- Seals a signal lead where it leaves a motor's encoder cover, against splashes.
- Datum: the lead's axis at the cover's flat seat; Z outward.
- Lead: 5.5 across. A square metal rim of 8.4, crimped to it, lies flush in the seat.
- A plastic cap, 15.6 x 19.6 outside, stands 0.8 above the seat on two feet. These are 4.2 across, at (-5.3, 7.3) and (5.3, -7.3).
- The cap's roof is 6.6 above the seat inside, with a 5.7 hole for the lead.
- A pull of 100 N on the lead draws the rim outward, against this part and the cap.
- Needed: 100,000 a year, one in each motor.

Water can come in under the cap or along the lead. A flat gasket is meant to stop the first and a thick sleeve the second, moulded together in NBR.

The gasket is 15.3 x 19.3, just inside the cap's edge, and 1.0 thick. The cap's feet stop at 0.8, so it is squeezed by a fifth however hard the screws are driven. Two corners are notched for those feet.

At these notches the gasket seals only if the cap's solid corners press on it. The notches reach 2.2 inward from the middle of each foot. Corners that reach only 2.15, as the cap has them, squeeze no rubber there, and water can pass round the foot. The cap's designer is therefore asked to bring its solid corners to 3.3 inward from the middle of each foot, from the cap's underside up. The gasket is drawn for that: they squeeze a band 1.1 wide and stay 0.5 clear of the sleeve.

The sleeve stands 7.4 high under a roof at 6.6. Closing the cap shortens it by 0.8 mm and presses it onto the lead, on which its 5.2 bore is already tight. It tapers from 10.4 to 9.6 across, which lets it leave the mould.

The sleeve also passes the lead's pull to the cap. On about 47 mm² of rubber, 100 N is 2.1 MPa.

The model, in CadQuery:

```python
"""Encoder seal. A gasket under the cap and a sleeve round the lead, drawn free; the cap squeezes both."""

import math
import cadquery as cq

SEAL_T = 1
GRIP = 0.3
OUTLET_L = 15.6
OUTLET_W = 19.6
OUTLET_R = 2.2
OUTLET_SCREW_X = 5.3
OUTLET_SCREW_Y = 7.3
ENCODER_D = 5.5
OUTLET_FOOT = 4.2
SLEEVE_D = 9.6
SLEEVE_H = 7.4
OUTLET_SCREWS = [(-OUTLET_SCREW_X, OUTLET_SCREW_Y), (OUTLET_SCREW_X, -OUTLET_SCREW_Y)]


def at_outlet_screws(width, height):
    """Two corner notches round the encoder cap's screws."""
    return (
        cq.Workplane("XY")
        .pushPoints([(x + math.copysign(width / 2, x), y + math.copysign(width / 2, y)) for x, y in OUTLET_SCREWS])
        .rect(2 * width, 2 * width)
        .extrude(height)
        .edges("|Z")
        .fillet(width / 2)
    )


gasket = (
    cq.Workplane("XY")
    .rect(OUTLET_L - 0.3, OUTLET_W - 0.3)
    .extrude(SEAL_T)
    .edges("|Z")
    .fillet(OUTLET_R)
    .cut(at_outlet_screws(OUTLET_FOOT + 0.2, SEAL_T))
)

sleeve = (
    cq.Workplane("XZ")
    .polyline([(0, 0), (SLEEVE_D / 2 + 0.4, 0), (SLEEVE_D / 2, SLEEVE_H), (0, SLEEVE_H)])
    .close()
    .revolve(360, (0, 0, 0), (0, 1, 0))
)

seal = gasket.union(sleeve).faces(">Z").workplane(origin=(0, 0, 0)).hole(ENCODER_D - GRIP)

result = seal
```
